A reducer's fast stage needs a carrier that takes three planets and drives the next stage's sun at 750 rpm. It has no bearing and centres itself on its planets. Zero is the carrier's face in front of the planets; plus is towards the output.

- Planets: 12.75 mm across, 5.9 mm wide, 12 mm off the axis, with a 0.3 mm washer on each side. Their pins have 3 mm ends and carry 167 N each. A screwed plate holds the rear ends and passes on 3 N·m.
- Input sun: 13.25 mm across up to −0.4 mm, then a 10 mm end up to +0.8 mm.
- Next sun: 18 teeth, module 0.5, pressure angle 25°, profile shifted outward by 0.25 module, teeth thinned by 0.015 mm, ground to 9.6 mm at its seat; 6 N·m, reversing. It starts at +1.2 mm.
- From +2.5 mm the next carrier's plate leaves a 14.5 mm bore. A thrust washer, 0.3 mm thick with a 14.6 mm bore, lies between that plate and this carrier.
- The ring around it leaves 35 mm.
- 1,500 a year.

The sun's seat decides the shape. The web is 2 mm thick, and an 11 mm recess, 1.2 mm deep, has to clear the input sun's end. Only 0.8 mm would be left to grip. A 14 mm hub, 2.2 mm high, runs into the next plate's bore and makes the seat 3 mm long.

The seat is broached to the next sun's own tooth form, so the sun needs no separate spline. It grips the ground tips with 0.02 mm of press, which leaves no play at reversals.

The body is turned from 42CrMo4, 34 mm across, 0.5 mm clear of the ring. Three slots, 13.75 mm wide, are milled for the planets and leave three posts with M2 threads for the plate. One thread is 3° off the even pitch, so the plate fits only one way. The pin holes are reamed through web and plate together, so that the planets share the load and centre the carrier.

The model, in FreeCAD:

```python
"""First carrier."""

import math
import FreeCAD as App
import Part
from FreeCAD import Vector

LEAD, EDGE = 0.3, 0.2  # lead-in chamfers; countersinks of threads and pin holes

SPLINE_PRESS = 0.02
DRILL_POINT = 140
MODULE, PRESSURE_ANGLE, THINNING, PLANETS = 0.5, 25, 0.015, 3
SHIFT = 0.25  # profile shift in modules: outward on the suns, inward on planets and ring

# First stage
SUN, PLANET, WIDTH = 24, 24, 5.9
NECK = 3  # the pin's two ends
WEB = 2  # carrier in front of the planets
MIDDLE = 18.4  # room for the sun
THREAD_D, THREAD_PITCH, THREAD_DEPTH = 2, 0.4, 5

SECOND_SUN = 18
CARRIER_D, POST_CIRCLE, POCKET_ROOM = 34, 26, 0.5
PLANET_ANGLES = [90 + 360 / PLANETS * k for k in range(PLANETS)]
POST_ANGLES = [a + 180 / PLANETS for a in PLANET_ANGLES]
PLATE_CLOCKING = 3  # one screw of each carrier plate stands off by this angle, so that the plate goes back only as it was reamed
WASHER_T = 0.3
PLANET_PLAY = 0.15
HUB_D, HUB_H, SPLINE_D, SPLINE_BORE = 14, 2.2, 9.6, 8.5  # the second sun's seat in the first carrier
RECESS_D = 11
RECESS = 1.2

ORBIT = MODULE * (SUN + PLANET) / 2
WINDOW = WIDTH + 2 * WASHER_T + PLANET_PLAY
PLANET_TIP = MODULE * (PLANET + 2 - 2 * SHIFT)
POCKET = PLANET_TIP + 2 * POCKET_ROOM
SCREW_ANGLES = [POST_ANGLES[0] + PLATE_CLOCKING] + POST_ANGLES[1:]


def polar(radius, angle, z=0):
    return Vector(radius * math.cos(math.radians(angle)), radius * math.sin(math.radians(angle)), z)


def polygon_face(points):
    return Part.Face(Part.makePolygon(points + points[:1]))


def turned(*corners):
    """A turned piece, from the corners (diameter, z) of its half section."""
    section = polygon_face([Vector(0, d / 2, z) for d, z in corners])
    return section.revolve(Vector(0, 0, 0), Vector(0, 0, -1), 360)


def point_h(d):
    return d / 2 / math.tan(math.radians(DRILL_POINT / 2))


def tapped_hole():
    """A blind tapped hole with its countersink and drill point, mouth at z = 0, going up."""
    drill = round(THREAD_D - THREAD_PITCH, 2)
    drilled = THREAD_DEPTH + 1.6 * THREAD_PITCH
    return turned((0, 0), (THREAD_D + EDGE, 0), (THREAD_D, EDGE / 2), (THREAD_D, THREAD_DEPTH), (drill, THREAD_DEPTH),
                  (drill, drilled), (0, drilled + point_h(drill)))


def half_tooth(teeth, radius, thickness):
    """Half the angle, in degrees, that an involute tooth of that pitch thickness spans at a radius."""
    pitch, alpha = MODULE * teeth / 2, math.radians(PRESSURE_ANGLE)
    roll = math.acos(min(pitch * math.cos(alpha) / radius, 1))
    return math.degrees(thickness / 2 / pitch + math.tan(alpha) - alpha - math.tan(roll) + roll)


def tooth_thickness(shift):
    return MODULE * (math.pi / 2 + 2 * shift * math.tan(math.radians(PRESSURE_ANGLE)))


def planet_window():
    """Room for a planet on the x axis, open to the outside."""
    r, end = POCKET / 2, ORBIT + CARRIER_D / 2
    a, b = Vector(ORBIT, r, -WINDOW), Vector(ORBIT, -r, -WINDOW)
    c, d = Vector(end, -r, -WINDOW), Vector(end, r, -WINDOW)
    outline = Part.Wire([
        Part.Arc(a, Vector(ORBIT - r, 0, -WINDOW), b).toShape(),
        Part.LineSegment(b, c).toShape(),
        Part.LineSegment(c, d).toShape(),
        Part.LineSegment(d, a).toShape(),
    ])
    return Part.Face(outline).extrude(Vector(0, 0, WINDOW))


def spline_outline():
    """The broached seat of the second sun: its own teeth, cut short, gripped on their tips."""
    teeth, inner, outer = SECOND_SUN, SPLINE_BORE / 2 + 0.05, (SPLINE_D - SPLINE_PRESS) / 2
    flank = [(r, half_tooth(teeth, r, tooth_thickness(SHIFT) - THINNING)) for r in (inner, (inner + outer) / 2, outer)]
    tooth = [(r, -a) for r, a in flank] + flank[::-1]
    return [polar(r, PLANET_ANGLES[0] + 360 / teeth * k + a) for k in range(teeth) for r, a in tooth]


top = WEB + HUB_H
carrier = turned(
    (0, -WINDOW),
    (CARRIER_D - 2 * LEAD, -WINDOW), (CARRIER_D, -WINDOW + LEAD),
    (CARRIER_D, WEB - LEAD), (CARRIER_D - 2 * LEAD, WEB),
    (HUB_D, WEB),
    (HUB_D, top - LEAD), (HUB_D - 2 * LEAD, top),
    (SPLINE_BORE + 2 * LEAD, top), (SPLINE_BORE, top - LEAD),
    (SPLINE_BORE, RECESS), (RECESS_D, RECESS), (RECESS_D, 0), (0, 0),
)

# Room for the planets and the sun; three posts remain between them
carrier = carrier.cut(Part.makeCylinder(MIDDLE / 2, WINDOW, Vector(0, 0, -WINDOW)))
for angle in PLANET_ANGLES:
    carrier = carrier.cut(planet_window().rotated(Vector(0, 0, 0), Vector(0, 0, 1), angle))

carrier = carrier.cut(polygon_face(spline_outline()).extrude(Vector(0, 0, top)))

# Pin holes, countersunk from the rear
for angle in PLANET_ANGLES:
    place = polar(ORBIT, angle)
    carrier = carrier.cut(Part.makeCylinder(NECK / 2, WEB, place))
    carrier = carrier.cut(Part.makeCone(NECK / 2 + EDGE, NECK / 2, EDGE, place))

for angle in SCREW_ANGLES:
    carrier = carrier.cut(tapped_hole().translated(polar(POST_CIRCLE / 2, angle, -WINDOW)))

result = carrier.removeSplitter()
Part.show(result)
```
